Needed: 3,000 pinions a year, two per robot, each fixed in the end of a servo motor's hollow shaft.

With the shaft's end as zero and distances counted outward:

- the motor shaft is 19 mm across, with a 10 mm bore 22 mm deep;
- the driven wheel has module 1, 158 teeth and a shift of -0.4; it stands 85 mm away and is 15 mm wide, normally at 6 to 21 mm;
- that wheel can drift 2.5 mm towards the motor and 0.5 mm away from it;
- a lasting 4.2 N m and a brief 9 N m pass through the pinion, in both directions, at up to 3,500 rpm.

The gears run in oil. The motor is lifted out with its pinion, which must not work loose.

Centres of 85 mm and 158 teeth leave 12 for the pinion. So few teeth would be undercut, so the profile is shifted by +0.4, which brings the tips to 14.8 mm.

The toothed part is 22 mm long. It covers the wheel wherever it drifts, from 3.5 to 21.5 mm.

A plain stem, 21 mm long and ground to 10.02 mm, is pressed into the shaft. With 0.02 mm of press it grips about 59 N m, so it needs no key or screw. The stem is thinner than the 10.3 mm root circle, so the hob runs out over it freely.

The weakest section is the stem at the shaft's mouth. At 9 N m, with the wheel at its farthest from the motor, the tooth force of about 1.6 kN acts 14 mm out and bends it with 22.3 N m, or 226 MPa. With the torque's 46 MPa of shear that makes about 240 MPa. Case-hardened 16MnCr5 carries that and gives hard flanks.

The part in CadQuery (millimetres):

```python
"""Main motor pinion."""

import math
import cadquery as cq


def polar(radius, angle):
    return (radius * math.cos(math.radians(angle)), radius * math.sin(math.radians(angle)))


module, teeth, shift = 1, 12, 0.4
tip = round(module * (teeth + 2 * (1 + shift)), 2)
chamfer = 0.5


def half_tooth(radius, backlash):
    """Half the angle that a tooth takes at this radius, in degrees."""
    pressure = math.radians(20)
    there = math.acos(min(module * teeth / 2 * math.cos(pressure) / radius, 1))
    thickness = math.pi / 2 + 2 * shift * math.tan(pressure) - backlash / module
    return math.degrees(thickness / teeth + math.tan(pressure) - pressure - math.tan(there) + there)


BACKLASH = 0.04  # off each straight tooth, when hard


def tooth_outline(plane):
    """Involute flanks as arcs, with a tooth on +x. The tips stand a little beyond the blank, which sets them."""
    root, top = tip / 2 - 2.25 * module, tip / 2 + 0.05
    foot = module * teeth / 2 * math.cos(math.radians(20))
    radii = [root, *(foot + (top - foot) * share for share in (0, 0.15, 0.35, 0.65, 1))]
    outline = plane
    for k in range(teeth):
        a, b = ([polar(r, 360 * k / teeth + way * half_tooth(r, BACKLASH)) for r in radii] for way in (-1, 1))
        outline = outline.lineTo(*a[0]) if k else outline.moveTo(*a[0])
        outline = (
            outline.lineTo(*a[1])
            .threePointArc(a[2], a[3])
            .threePointArc(a[4], a[5])
            .lineTo(*b[5])
            .threePointArc(b[4], b[3])
            .threePointArc(b[2], b[1])
            .lineTo(*b[0])
        )
    return outline.close()


LIGHT_PRESS = 0.02
stub_length, bore, bore_depth = 22, 10, 22  # of the motor's hollow shaft
motor_face, first_from = 126, 83

# z = 0 is the end of the motor's hollow shaft.
start = 1 - bore_depth
width = motor_face - stub_length - first_from + 1
shank_radius = (bore + LIGHT_PRESS) / 2

blank = (
    cq.Workplane("XZ")
    .polyline([
        (0, start),
        (shank_radius - chamfer, start),
        (shank_radius, start + chamfer),
        (shank_radius, 0),
        (tip / 2 - chamfer, 0),
        (tip / 2, chamfer),
        (tip / 2, width - chamfer),
        (tip / 2 - chamfer, width),
        (0, width),
    ])
    .close()
    .revolve(360, (0, 0, 0), (0, 1, 0))
)
toothing = tooth_outline(cq.Workplane("XY", origin=(0, 0, start - 1))).extrude(width - start + 2)

result = blank.intersect(toothing)
```
